- Fills the open end of a gripper's jaw slot, and is the target by which an inductive proximity switch tells whether the jaw is out.
- Measured from the gripper's axis and its mounting face, jaw shut.
- Jaw: a flat keel face at radius 27.5 and an underside at height 51.55. An M2 screw comes down from it at radius 30 and reaches 3 mm below that underside.
- Slot: 12 wide, with its floor at height 34. The housing's outside is at radius 41, and the cam should not stand out of it when shut.
- Moves 8.1 mm outward with the jaw and must not touch the slot.
- Carries only its own inertia. Oil mist and grease.
- 1,500 a year.

An inductive switch sees steel well, and the cam carries almost no load. Free-cutting 11SMnPb30 is enough, milled from square bar in two set-ups and blackened against rust.

The block is 11.4 mm wide, which leaves 0.3 mm on each side of the slot, and it stops 0.4 mm above the floor. It closes the slot against coarse dirt without rubbing. Its outer face is curved to radius 41, flush with the housing when the jaw is shut.

The flat inner face lies against the jaw's keel, so a single M2 screw holds the cam and it can't turn. The thread is 4 mm deep for the 3 mm that the screw reaches.

The model, in CadQuery:

```python
"""Switch cam. Closes the slot behind its jaw, as the target for the user's proximity switch. Origin: on the screw's axis, in the rear face."""

import math

import cadquery as cq

BODY_D = 82
EDGE = 0.3  # chamfer at the mouth of a hole; a thread's is half as large
GUIDE_H = 5
GUIDE_Z = 54
GUIDE_PLAY = 0.1  # in height, between the jaw's wings and their guide in the housing, whose hard coat takes 0.04 of it
WING_H = GUIDE_H - GUIDE_PLAY
KEEL_X = 27.5
FINGER_XS = (20, 30)
CAM_W, CAM_Z, CAM_CHAMFER = 11.4, 34.4, 0.8
CAM_H = GUIDE_Z - WING_H / 2 - CAM_Z
CAM_SCREW_M = 2
CAM_SCREW_X = FINGER_XS[-1]
CAM_THREAD = 4
PITCH = {2: 0.4, 2.5: 0.45, 3: 0.5, 4: 0.7, 5: 0.8, 6: 1}
CORE = {2: 1.6, 2.5: 2.05, 3: 2.5, 4: 3.3, 5: 4.2, 6: 5}
R = BODY_D / 2


def drill_depth(m, thread):
    return thread + 3 * PITCH[m]


back_x = KEEL_X - CAM_SCREW_X
corner_x = math.sqrt(R**2 - (CAM_W / 2) ** 2) - CAM_SCREW_X

cam = (
    cq.Workplane("XY")
    .moveTo(back_x, -CAM_W / 2)
    .lineTo(corner_x, -CAM_W / 2)
    .threePointArc((R - CAM_SCREW_X, 0), (corner_x, CAM_W / 2))
    .lineTo(back_x, CAM_W / 2)
    .close()
    .extrude(CAM_H)
    .faces(">Z")
    .edges("%CIRCLE")
    .chamfer(CAM_CHAMFER)
)

# tapped hole: thread, core and chamfered mouth
cam = (
    cam.faces(">Z")
    .workplane(origin=(0, 0, 0))
    .cboreHole(CORE[CAM_SCREW_M], CAM_SCREW_M, CAM_THREAD, drill_depth(CAM_SCREW_M, CAM_THREAD))
    .faces(">Z")
    .edges(cq.selectors.RadiusNthSelector(0))
    .chamfer(EDGE / 2)
)

result = cam
```
